A chiller's plate evaporator, about 2 kg, hangs on the inside of the cabinet's rear panel by two of these studs, one 76 mm above the other.

- Evaporator side: a 2 mm stainless cover with a 6 mm hole for each stud. The joint is made in the brazing furnace with the rest of the evaporator, and needs about 0.1 mm of gap on the diameter. Nothing may press on the thin plate behind the cover.
- Panel side: 1 mm sheet with a 5.5 mm hole. Its inner face stands 10 mm from the cover.
- Outside the panel come a 1 mm washer and an M5 dome nut whose thread is 6 mm deep. The nut must clamp the panel and not bottom.
- Between cover and panel lies 10 mm of foam, with a 12 mm hole round each stud.
- The evaporator's centre of mass lies about 32 mm from the panel.
- Surroundings: cold and damp inside, room air outside.
- Number: 6,000 a year.

The load is small: 20 N × 32 mm / 76 mm is a pull of about 8 N on the upper stud. What matters are the lengths. I turn the stud from 12 mm bar in stainless 304, which can go through the furnace and does not rust in the damp foam.

The 12 mm collar is exactly 10 mm long. It sets the evaporator's distance from the panel, fills the hole in the foam, and gives the nut a firm shoulder to pull the thin sheet against.

The foot is 5.9 mm across for the braze gap and 1.9 mm long. In the 2 mm cover it ends 0.1 mm short of the plate behind, so the collar seats first.

The M5 end is 7.4 mm long. Panel and washer take 2 mm, which leaves 5.4 mm in the nut's 6 mm: it clamps before it bottoms. A 1.5 mm undercut at the shoulder gives the threading tool its run-out. It stays inside panel and washer, so the nut meets only full thread up to the tip's chamfer.

The model, in FreeCAD:

```python
"""Evaporator stud."""

import FreeCAD as App
import Part
from FreeCAD import Vector

SKIN = 1
REAR_IN = 2 * SKIN
M5 = (5, 0.8)
BREAK = 0.3
EVAP_Y = 12
COVER_T = 2
STUD_HOLE = 6
NOZZLE_FOOT = COVER_T - 0.1
STUD_D = 12
STUD_THREAD = 7.4
STUD_UNDERCUT = 1.5
BRAZE_GAP = 0.1


def turn(profile):
    """Revolves corners (r, z) about z."""
    points = [Vector(r, 0, z) for r, z in profile]
    face = Part.Face(Part.makePolygon(points + points[:1]))
    return face.revolve(Vector(0, 0, 0), Vector(0, 0, 1), 360)


def closed(profile, r=0):
    """A turned profile, shut at the radius r."""
    return [(r, profile[0][1]), *profile, (r, profile[-1][1])]


def stud_profile(size, z, length, undercut):
    """A male thread that stands on z, from its tip down into its undercut."""
    r, root = size[0] / 2, round(size[0] / 2 - 0.75 * size[1], 1)
    return [(root, z + length), (r, z + length - r + root), (r, z + undercut), (root, z + undercut), (root, z)]


def collar_profile(d, high):
    return [(d / 2 - BREAK, high), (d / 2, high - BREAK), (d / 2, 0)]


STUD_REACH = EVAP_Y - REAR_IN
EVAPORATOR_STUD = stud_profile(M5, STUD_REACH, STUD_THREAD, STUD_UNDERCUT) + collar_profile(STUD_D, STUD_REACH)


def footed(profile, hole):
    """A turned fitting whose foot stands in a cover's hole."""
    r = (hole - BRAZE_GAP) / 2
    return turn(closed([*profile, (r, 0), (r, -NOZZLE_FOOT)]))


result = footed(EVAPORATOR_STUD, STUD_HOLE)
Part.show(result)
```
